Inside an animatronic head, this cross member joins two side plates and carries the front bearing of the sideways tilt. Datum: the neck gimbal's centre, on the tilt axis. Dimensions are in mm.

The side plates' inner faces are at 38 left and right; 2.9 mm tapping screws come through them 32 forward, at heights 16 and 25. The gimbal ring's front face is 26 forward. A 1 mm shim and a flanged bearing, 3 × 10 × 4 with a 1 mm flange, are screwed to it from the front after this part is on.

Two push-in rubber stops, with 3 mm stems, hang at 19 left and right, 23.5 forward, from a face at height 21. The ring lands on them at 23°. An eye servo's lead crosses the part near the middle at height 19.

The head weighs 1.2 kg, and the tilt servo stalls at 3.2 N m. Indoors; 3 a year.

In normal use the bearing load is only a share of 12 N. The hard case is the servo stalling against a stop. The ring, 23° over, then pushes square to its own face on the end of a 4 mm long rubber, at height 17. The lever is 19 × cos 23° + 17 × sin 23° = 24 mm, so one rubber takes 3.2 ÷ 0.024 = 133 N: 122 N upward and 52 N sideways. Its lug is 10 mm wide and 7 mm high, and the load acts 4.5 mm from the root, so bending is 122 × 4.5 ÷ 82 + 52 × 4.5 ÷ 117 = 9 MPa. Sintered nylon carries that, and lets the lugs grow out of the plate in one print.

The bearing sits close in front of the rubbers, so in a stall it takes back about nine tenths of the 133 N, or 120 N. On a seat 10 mm across and 3 mm deep that is 4 MPa, which the nylon carries too, and it is below the 180 N or so that a bearing of this size bears at rest.

The plate is 8 mm thick, from 28 to 36 mm forward, so the bearing's flange rests on its rear face. A printed hole is too rough for a bearing; the seat is reamed to 10.04 mm and the bearing bonded in. It goes right through, so that the pivot screw and its driver can enter from the front.

At each end, two 2.4 mm pilots, 9 mm deep, take the side screws. The upper edge drops to height 14 in the middle, about 4 mm clear of the lead.

The model, in build123d:

```python
"""Front bulkhead."""

import math
from collections import namedtuple
from build123d import *

SINK_D = 11.4
HOOK_SINK = 8
Servo = namedtuple("Servo", "long wide ears ear_t pitch across hole up down near collar collar_h spline stack horn_t")
STANDARD = Servo(40.4, 20, 54.5, 2.5, 49.5, 10, 4.4, 10, 26.7, 10.1, 13, 1.6, 5.9, 18, 3.5)  # 25-tooth spline
LEAD_IN = 0.3  # the chamfer at a reamed hole
PIVOT_SEAT = {"metal": 9.99, "nylon": 10.04}
GIMBAL_IN = (27, 20)
GIMBAL_WALL = 6
BUMPER, BUMPER_STEM = (8, 4), (3, 4)  # across, long; the gimbal ring lands on them just past the neck's range
ROLL_BUMPER = (19, -23.5, 21)
ROLL_LUG_T = 7
SIDE_X = 38
FRONT_BULK, REAR_BULK_T = (-36, -28), 8
BULK_SCREWS = {"front": (16, 25), "rear": (26, 40)}
FRONT_BULKHEAD = [(0, -9), (9, -7), (SIDE_X, 11), (SIDE_X, 30), (14, 30), (10, 14), (0, 14)]
CARRIER_BAR, CARRIER_SCREWS = (4, 12), (48, 64)
X, Y, Z = Vector(1, 0, 0), Vector(0, 1, 0), Vector(0, 0, 1)
SIDES = {"Left": 1, "Right": -1}
PITCH = {2: 0.4, 3: 0.5, 4: 0.7, 5: 0.8, 6: 1.0}  # ISO metric coarse
PILOT = {2.2: 1.8, 2.9: 2.4, 3.9: 3.2}  # for thread-forming screws
CUT = Mode.SUBTRACT
Bore = namedtuple("Bore", "at along d depth kind through", defaults=("drill", False))  # kind: drill, sink, eye, tap, ream, or lead for a second lead-in


def aim(at, z, x=None):
    """A place at a point, with its z axis and, if it matters, its x axis."""
    return Plane(origin=at, x_dir=x, z_dir=z).location


def both(points):
    """Points of the left side and their twins on the right."""
    return [(s * p[0], *p[1:]) for p in points for s in ((1, -1) if p[0] else (1,))]


def whole(half):
    """The outline whose left half is given, from the centre line round to the centre line."""
    twin = [[(-u, v) for u, v in p[::-1]] if isinstance(p, list) else (-p[0], *p[1:]) for p in half[::-1]]
    return [p for p in half + twin if isinstance(p, list) or p[0] or p is half[0] and half[1][1] != p[1] or p is half[-1] and half[-2][1] != p[1]]


def outline(points, radius=0):
    """A sketch through corner points and smooth curves, with its corners rounded; a third number is that corner's own radius."""
    runs = [p if isinstance(p, list) else [p[:2]] for p in points]
    with BuildSketch() as sketch:
        with BuildLine():
            for this, following in zip(runs, runs[1:] + runs[:1]):
                if len(this) > 1:
                    closed = this[0] == this[-1]
                    Spline(*this[:len(this) - closed], periodic=closed)
                if math.dist(this[-1], following[0]) > 1e-6:
                    Line(this[-1], following[0])
        make_face()
        for corner in (p for p in points if isinstance(p, tuple) and (radius or len(p) > 2)):
            fillet(sketch.vertices().sort_by_distance((*corner[:2], 0))[0], corner[2] if len(corner) > 2 else radius)
    return sketch.sketch


def prism(axis, points, start, end, mode=Mode.ADD, radius=0):
    """Extrudes an outline along x, y or z, from start to end."""
    plane, direction = {"x": (Plane.YZ.offset(start), X), "y": (Plane.XZ.offset(-start), Y), "z": (Plane.XY.offset(start), Z)}[axis]
    extrude(plane * outline(points, radius), amount=end - start, dir=direction, mode=mode)


def block(xs, ys, zs, mode=Mode.ADD):
    with Locations(Pos(*(sum(span) / 2 for span in (xs, ys, zs)))):
        Box(*(abs(b - a) for a, b in (xs, ys, zs)), mode=mode)


def rounds(points, along, d, length, mode=Mode.ADD):
    """Bosses or holes that start at the points."""
    with Locations(*[aim(p, along) for p in points]):
        Cylinder(d / 2, length, align=(Align.CENTER, Align.CENTER, Align.MIN), mode=mode)


def countersink(hole):
    """The diameter of a hole's countersink or lead-in."""
    return {"sink": SINK_D, "eye": HOOK_SINK, **dict.fromkeys(("ream", "lead"), round(hole.d + 2 * LEAD_IN, 1))}.get(hole.kind, 0)


def bore(table):
    """Drilled, countersunk, reamed and tapped holes; a blind thread is drilled three pitches deeper."""
    for hole in table:
        rounds([hole.at], hole.along, hole.d, hole.depth, CUT)
        if r := countersink(hole) / 2:
            with Locations(aim(hole.at, hole.along)):
                Cone(r, 0, r, align=(Align.CENTER, Align.CENTER, Align.MIN), mode=CUT)
        if not hole.through:
            core, depth = (hole.d - PITCH[hole.d], hole.depth + 3 * PITCH[hole.d]) if hole.kind == "tap" else (hole.d, hole.depth)
            rounds([hole.at], hole.along, core, depth, CUT)
            with Locations(aim(Vector(hole.at) + hole.along * depth, hole.along)):
                Cone(core / 2, 0, 0.3 * core, align=(Align.CENTER, Align.CENTER, Align.MIN), mode=CUT)


def servo_place(horn, out, near, servo=STANDARD):
    """Where a servo stands whose horn's face lies at this point."""
    return aim(Vector(horn) - out * servo.stack, out, near)


ROLL_SERVO = servo_place((0, GIMBAL_IN[1] + GIMBAL_WALL, 0), -Y, -Z)
REAR_BULK = (ROLL_SERVO.position.Y, ROLL_SERVO.position.Y + REAR_BULK_T)
SIDE_SCREWS = {"gimbal": [(sum(FRONT_BULK) / 2, z) for z in BULK_SCREWS["front"]] + [(sum(REAR_BULK) / 2, z) for z in BULK_SCREWS["rear"]], "eyes": [(sum(CARRIER_BAR) / 2, z) for z in CARRIER_SCREWS]}


def side_pilots(points):
    for side in SIDES.values():
        rounds([(side * SIDE_X, *p) for p in points], -X * side, PILOT[2.9], 9, CUT)


ROLL_SEAT = [Bore((0, FRONT_BULK[1], 0), -Y, PIVOT_SEAT["nylon"], FRONT_BULK[1] - FRONT_BULK[0], "ream", True)]

with BuildPart() as bulkhead:
    prism("y", whole(FRONT_BULKHEAD), *FRONT_BULK)
    for x, y, z in both([ROLL_BUMPER]):
        block((x - 5, x + 5), (FRONT_BULK[1], y + BUMPER[0] / 2), (z, z + ROLL_LUG_T))
        rounds([(x, y, z)], Z, BUMPER_STEM[0], ROLL_LUG_T, CUT)
    bore(ROLL_SEAT)
    side_pilots(SIDE_SCREWS["gimbal"][:2])

result = bulkhead.part
```
